People pull a server power supply out of its bay by this part, with up to 150 N, and fold it up 90 degrees when they are done. In mm from the middle of its pivot axis (x right, y back, z up), two steel ears 0.8 thick have inner faces at x ±20.2, are 6.8 wide round the pivot and 7.14 wide from 1.5 behind it, and can serve as stops; M2.5 screws with 3.1×1.5 shoulders come in from outside through 0.6 thick wave washers, and the front panel lies at y 4.8, with four fan screw heads, 6.6 across at x ±16 and z ±16, that stand out to y 1.7. It may reach 30 forward when open and 23.2 up when folded, where a release tab swings back to about y −3.8 as its catch comes free, and production is 200,000 a year.

Fingers need room behind the bar, so the loop reaches 22.7 mm from the axis with a bar 7 mm deep. That leaves 20.5 mm to the panel and 33 mm between the arms. Folded, its arms stay behind y −3.2, so the tab does not touch them before the catch is free.

It is moulded in glass-filled nylon. With 150 N at mid-span, the bar sees 150 × 38.4 / 4 = 1440 N·mm on about 32 mm³, or 45 MPa. Slots core out the thick sections, and the outline has draft.

The knuckles have a radius of 4.6 mm, so they turn clear of the panel. Each is moulded round a brass insert 4 mm long, because M2.5 threads cut in plastic would wear. Pockets outside the knuckles have two flat faces, each 3.6 mm from the axis. These meet the edges of the ears' roots at 0 and at 90 degrees, so the stops cost no extra piece.

The part in CadQuery (millimetres):

```python
"""Handle. About its pivot axis. The square pockets round the ears are its two stops."""

import math

import cadquery as cq

SHEET = 0.8
FAN_X = 21
EAR_R = 3.4
WAVE_GAP = 0.6
HANDLE_W, HANDLE_L, HANDLE_BAR, HANDLE_ARM = 43.6, 22.7, 7, 5.2
HANDLE_Z = (-3.2, 1.3)
KNUCKLE_R = 4.6
KNUCKLE_W = 4
KNUCKLE_X, EAR_POCKET = FAN_X - SHEET - WAVE_GAP, EAR_R + 0.2
INSERT_D = 3.5


def block(x, y, z):
    size = (x[1] - x[0], y[1] - y[0], z[1] - z[0])
    return cq.Workplane("XY").box(*size, centered=False).translate((x[0], y[0], z[0]))


def drafted(wire, height, taper):
    """A prism with drafted sides and sharp corners."""
    end = wire.offset2D(-abs(height) * math.tan(math.radians(taper)), "intersection")[0]
    end = end.translate(cq.Vector(0, 0, height))
    return cq.Workplane(obj=cq.Solid.makeLoft([wire, end], True))


half, inner, low, high = HANDLE_W / 2, HANDLE_W / 2 - HANDLE_ARM, *HANDLE_Z
grip, heel = HANDLE_BAR - HANDLE_L, -5.4

right = [(half - 2.5, -HANDLE_L), (half, 2.5 - HANDLE_L), (half, 6), (KNUCKLE_X - KNUCKLE_W, 6),
         (KNUCKLE_X - KNUCKLE_W, -4), (inner, -7), (inner, grip + 3), (inner - 6, grip)]
left = [(-x, y) for x, y in reversed(right)]
outline = cq.Workplane("XY").polyline(right + left).close()
lower = drafted(outline.val(), -6, 1)
handle = outline.extrude(6, taper=1).union(lower)

side = (
    cq.Workplane("YZ")
    .moveTo(KNUCKLE_R, 0)
    .threePointArc((KNUCKLE_R * math.sqrt(0.5), KNUCKLE_R * math.sqrt(0.5)), (0, KNUCKLE_R))
    .polyline(
        [(-3.5, KNUCKLE_R), (-8.5, high), (1 - HANDLE_L, high), (-HANDLE_L, high - 1), (-HANDLE_L, low + 0.6),
         (0.6 - HANDLE_L, low), (-8.5, low), (-4, heel), (KNUCKLE_R - 0.1, heel)],
        includeCurrent=True,
    )
    .close()
    .extrude(half, both=True)
)
handle = handle.intersect(side)

floor = cq.Workplane("XY", origin=(0, 0, high - 2.8))
arm_pocket = floor.center(half - HANDLE_ARM / 2 - 0.1, -11).rect(2.2 - 1, 12 - 1).offset2D(0.5)
corner_pocket = floor.polyline(
    [(inner - 6, grip - 1.5), (inner - 0.3, grip - 1.5), (inner - 0.3, grip + 1.2)]
).close()
hollows = (
    block((KNUCKLE_X, half), (-EAR_POCKET, 6), (-EAR_POCKET, 6))
    .union(cq.Workplane("YZ", origin=(KNUCKLE_X, 0, 0)).circle(INSERT_D / 2).extrude(-(KNUCKLE_W + 1)))
    .union(drafted(arm_pocket.val(), 7, -1))
    .union(drafted(corner_pocket.val(), 7, -1))
)
handle = handle.cut(hollows).cut(hollows.mirror("YZ"))

coring = (
    cq.Workplane("XY", origin=(0, HANDLE_BAR / 2 - HANDLE_L - 0.4, low))
    .slot2D(HANDLE_W - 9, 2.2)
    .extrude(2.4)
)
handle = handle.cut(coring)

result = handle
```
